In a precision balance, this piece carries the weighing pan and gives way when someone leans on it. Heights are from the bench.
- It slides in two lined bushes of 6 mm bore, at 19 to 23 mm and 73 to 77 mm.
- The pan lies on its top at 105.5 mm; the pan's 6 mm socket reaches about 10 mm down over it.
- A coil spring, 7 mm inside, stands on a fixed seat at 50.6 mm. It must push this piece up with 7 N at a length of 18 mm.
- The lower bush's bottom face, at 19 mm, must stop the rise.
- Under overload it sinks 1.2 mm and lands on a fixed boss at 14.8 mm.
- Worst load: 20 N, 40 mm off the axis.
- Drips of water and ethanol can reach it. 3,000 a year.

A plain round rod does all of this if it slides freely. I turn it from stainless 303, which cuts cleanly and stands the drips, and grind it to 5.95 mm, for 0.05 mm of play in the bushes.

It runs from 16 mm, which is 1.2 mm above the boss, to 105.5 mm. Both ends are flat with 0.5 mm chamfers: the upper one carries the pan, the lower one lands.

Two grooves, 4 mm across at the root and 0.8 mm wide, take standard E-clips. The lower clip bears under the bottom bush and stops the rise. The upper one sits on the spring at 68.6 mm.

The upper groove is the weak section. The off-centre push gives 800 N·mm at the top bush and about 710 N·mm at the groove. Over a section modulus of 6.3 mm³ that is 113 MPa, about half of what 303 bears before it yields.

The part in CadQuery (millimetres):

```python
"""Pan stem."""

import cadquery as cq

PAN_Z = 105.5
GUIDE_Z = (20, 76)
STEM_D = 6
STEM_PLAY = 0.05
STEM_END = 16
CLIP_T = 0.7
BUSH_FLANGE = 1
WINDOW_Z = (49, 71)
SEAT_T = 1.6
SPRING_Z = WINDOW_Z[0] + SEAT_T
SPRING_L = 18
CLIP_Z = (GUIDE_Z[0] - BUSH_FLANGE - CLIP_T, SPRING_Z + SPRING_L)

STEM_GROOVES = [(CLIP_Z[0], CLIP_Z[0] + CLIP_T + 0.1), (CLIP_Z[1] - 0.1, CLIP_Z[1] + CLIP_T)]  # 4 across, for DIN 6799 4

stem = (
    cq.Workplane("XY", origin=(0, 0, STEM_END))
    .circle((STEM_D - STEM_PLAY) / 2)
    .extrude(PAN_Z - STEM_END)
    .faces("<Z or >Z")
    .edges()
    .chamfer(0.5)
)
for z0, z1 in STEM_GROOVES:
    stem = stem.cut(cq.Workplane("XY", origin=(0, 0, z0)).circle(4).circle(2).extrude(z1 - z0))

result = stem
```
